This is the front shell of a charging dock that stands against a wall. The datum is the middle of its face's lower edge, 1 mm above the floor. A 5 kg robot backs in with its round end, radius 161.5, and may push with 27 N. Two spring strips, 130 long, 10 high and 0.7 thick, lie at heights 25 and 43. They need room to bend back 1.5, and their 3.9 mm legs fold over behind the wall. A window plate, 1.5 thick, spans ±111 from height 52 to 115, notched up to 57 between ±77; the foil behind it must be seen. A power supply, 150 × 50 × 29, has screw ears at ±83, height 32, which bear 6 behind its front. A back with a top closes the shell with four screws. The cord's grommet, with a 9 mm neck and 4.05 between its flanges, sits in one end at height 35. The dock may be 60 deep and 140 high; 80,000 a year.

The shell is moulded in PC-ABS with 3.5 mm walls: tough enough for the robot's push, and it fits the grommet's neck. It is 316 wide, 121 high and 41 deep, open at the back and top, so the core draws straight out.

A bar 150 wide stands out in front for the strips. Its face is hollowed to a radius of 500, 5.4 forward in the middle and 11 at the ends. The strips bridge the hollow with 3.9 mm behind them, more than twice the bend they need. Slits of 3 × 10.3 take their legs.

The window lies in a recess 1.6 deep on a 3 mm ledge, which gives the adhesive its land and leaves the rest open for the foil. The grommet's notch opens to the rear, so the wired cord slides in before the back goes on. Bosses for the back and the supply point rearward, and every screw is driven from one side.

The part in FreeCAD (millimetres):

```python
"""Dock front."""

import FreeCAD as App
import Part
from FreeCAD import Vector
from math import cos, radians, sin, sqrt, tan

SIDES = (1, -1)
SHELL = 3.5
THIN = 2
DRAFT = 0.6
PLAY = 0.3
SINK = 1  # the contact bar begins this far inside the wall, and the notch's cut runs this far outside it
PILOT = 2.3
BOSS = 6.4
PANEL_T = 1.5
DOCK_FLAT = 113
DOCK_R = 45
DOCK_DEPTH = 41
DOCK_H = 121
DOCK_Z = 1
WINDOW_HALF, WINDOW_Z, DOCK_EDGE = 111, (52, 115), 2
BAR_HALF, BAR_Z, BAR_Y, BAR_R = 75, (9, 56), -5.4, 500
CONTACT_Z = (26, 44)
STRIP_HALF = 65
STRIP_W = 10
STRIP_SLIT = 3
DOCK_SCREWS, DOCK_BOSS_Y = [(s * 132, z) for s in SIDES for z in (14, 106)], 26
SUPPLY_SCREWS, SUPPLY_EAR_Y = [(s * 83, 32) for s in SIDES], 14
OUTLET_ANGLE = 201
OUTLET_Z = 35
GROMMET_R = 4.5


def outline(corners, y=0):
    """A closed wire in the upright plane at y. A corner is (x, z, fillet)."""
    points = [Vector(x, y, z) for x, z, radius in corners]
    arcs = []
    for i, corner in enumerate(points):
        radius = corners[i][2]
        before = (points[i - 1] - corner).normalize()
        after = (points[(i + 1) % len(points)] - corner).normalize()
        half = before.getAngle(after) / 2
        middle = (before + after).normalize()
        setback = radius / tan(half)
        arcs.append((corner + before * setback, corner + middle * (radius / sin(half) - radius), corner + after * setback))
    edges = []
    for i, arc in enumerate(arcs):
        edges.append(Part.LineSegment(arcs[i - 1][2], arc[0]).toShape())
        edges.append(Part.Arc(*arc).toShape())
    return Part.Wire(edges)


def polar(radius, angle, centre=(0, 0)):
    return centre[0] + radius * cos(radians(angle)), centre[1] + radius * sin(radians(angle))


def lean(height, angle=DRAFT):
    return height * tan(radians(angle))


def rib(spots, diameter, root, tip):
    """Bosses that are true to size at their tip."""
    radius = diameter / 2
    return [Part.makeCone(radius, radius + lean(tip - root), tip - root, Vector(x, tip, z), Vector(0, -1, 0)) for x, z in spots]


def core_pin(spots, diameter, mouth, floor):
    """Deep holes, drafted from the mouth and true to size halfway."""
    depth = mouth - floor
    wide, narrow = (diameter + lean(depth)) / 2, (diameter - lean(depth)) / 2
    return [Part.makeCone(wide, narrow, depth, Vector(x, mouth, z), Vector(0, -1, 0)) for x, z in spots]


def dock_plan(z, inset=0, rear=DOCK_DEPTH):
    radius = DOCK_R - inset
    x_rear = DOCK_FLAT + sqrt(radius ** 2 - (DOCK_R - rear) ** 2)
    x_mid, y_mid = polar(radius, -45, (DOCK_FLAT, DOCK_R))
    front = [Vector(s * DOCK_FLAT, inset, z) for s in SIDES]
    back = [Vector(s * x_rear, rear, z) for s in SIDES]
    return Part.Face(Part.Wire([
        Part.Arc(front[0], Vector(x_mid, y_mid, z), back[0]).toShape(),
        Part.LineSegment(back[0], back[1]).toShape(),
        Part.Arc(back[1], Vector(-x_mid, y_mid, z), front[1]).toShape(),
        Part.LineSegment(front[1], front[0]).toShape(),
    ]))


def drafted_slab(low, high):
    """True to size at the dock's rear, and narrowing towards the front."""
    far, front = 2 * DOCK_FLAT, -1
    slope = lean(DOCK_DEPTH - front)
    side = Part.makePolygon([
        Vector(-far, DOCK_DEPTH, low),
        Vector(-far, DOCK_DEPTH, high),
        Vector(-far, front, high - slope),
        Vector(-far, front, low + slope),
        Vector(-far, DOCK_DEPTH, low),
    ])
    return Part.Face(side).extrude(Vector(2 * far, 0, 0))


def window_plan(grow=0):
    """It reaches down on both sides of the contact bar."""
    half, low, high, bar, sill = WINDOW_HALF + grow, WINDOW_Z[0] - grow, WINDOW_Z[1] + grow, BAR_HALF + 2 - grow, BAR_Z[1] + 1 - grow
    right = [(bar, sill, 1), (bar + 3, low, 1), (half, low, 4 + grow), (half, high, 4 + grow)]
    return Part.Face(outline(right + [(-x, z, radius) for x, z, radius in reversed(right)]))


def contact_bar(inset):
    """The bar's face is hollowed to suit the robot's round end; the strips bridge it."""
    root, tip = SINK + inset, -14
    sections = []
    for y in (root, tip):
        shrink = inset + lean(root - y, 3)
        half, low, high, radius = BAR_HALF - shrink, BAR_Z[0] + shrink, BAR_Z[1] - shrink, 5 - shrink
        sections.append(outline([(-half, low, radius), (half, low, radius), (half, high, radius), (-half, high, radius)], y))
    bar = Part.makeLoft(sections, True, True)
    bar = bar.cut(Part.makeCylinder(BAR_R + inset, DOCK_H, Vector(0, BAR_Y - BAR_R, 0)))
    if not inset:
        hollow = max((f for f in bar.Faces if isinstance(f.Surface, Part.Cylinder)), key=lambda f: f.Area)
        bar = bar.makeFillet(DOCK_EDGE, hollow.Edges)
    return bar


def cord_notch():
    x, y = polar(DOCK_R, OUTLET_ANGLE, (-DOCK_FLAT, DOCK_R))
    outward = Vector(*polar(1, OUTLET_ANGLE), 0)
    rearward = Vector(*polar(1, OUTLET_ANGLE - 90), 0)
    origin = Vector(x, y, OUTLET_Z) - outward * (2 * SHELL)

    def at(u, v):
        return origin + rearward * u + Vector(0, 0, v)

    knee, reach = polar(GROMMET_R, 90 + DRAFT), 4 * GROMMET_R
    mouth = knee[1] + lean(reach - knee[0])
    top, bottom = at(*knee), at(knee[0], -knee[1])
    profile = Part.Wire([
        Part.LineSegment(at(reach, -mouth), at(reach, mouth)).toShape(),
        Part.LineSegment(at(reach, mouth), top).toShape(),
        Part.Arc(top, at(-GROMMET_R, 0), bottom).toShape(),
        Part.LineSegment(bottom, at(reach, -mouth)).toShape(),
    ])
    return Part.Face(profile).extrude(outward * (2 * SHELL + SINK))


shell = dock_plan(-1).extrude(Vector(0, 0, DOCK_H + 2)).common(drafted_slab(0, DOCK_H))
shell = shell.makeFillet(DOCK_EDGE, [e for e in shell.Edges if e.CenterOfMass.z > DOCK_H - 1 and e.CenterOfMass.y < DOCK_DEPTH - 1])
shell = shell.fuse(contact_bar(0)).removeSplitter()
cavity = dock_plan(0, SHELL).extrude(Vector(0, 0, DOCK_H + 1)).common(drafted_slab(SHELL, 2 * DOCK_FLAT))
shell = shell.cut(cavity)
shell = shell.cut(contact_bar(SHELL))
shell = shell.cut(window_plan(0.15).extrude(Vector(0, PANEL_T + 0.1, 0)))
shell = shell.cut(window_plan(-3).extrude(Vector(0, SHELL + 1, 0)))

# Slits for the strips' legs, the grommet's notch, and bosses for the back and the supply
slit_h = STRIP_W + PLAY
for s in SIDES:
    for z in CONTACT_Z:
        corner = Vector(s * (STRIP_HALF + 0.1 - STRIP_SLIT / 2) - STRIP_SLIT / 2, -14, z - DOCK_Z - slit_h / 2)
        shell = shell.cut(Part.makeBox(STRIP_SLIT, 14 + SHELL, slit_h, corner))
shell = shell.cut(cord_notch())
shell = shell.multiFuse(rib(DOCK_SCREWS, BOSS, 6.3, DOCK_BOSS_Y) + rib(SUPPLY_SCREWS, BOSS, THIN, SUPPLY_EAR_Y)).removeSplitter()
for pin in core_pin(DOCK_SCREWS, PILOT, DOCK_BOSS_Y, 13) + core_pin(SUPPLY_SCREWS, PILOT, SUPPLY_EAR_Y, SHELL):
    shell = shell.cut(pin)

result = shell.removeSplitter()
Part.show(result)
```
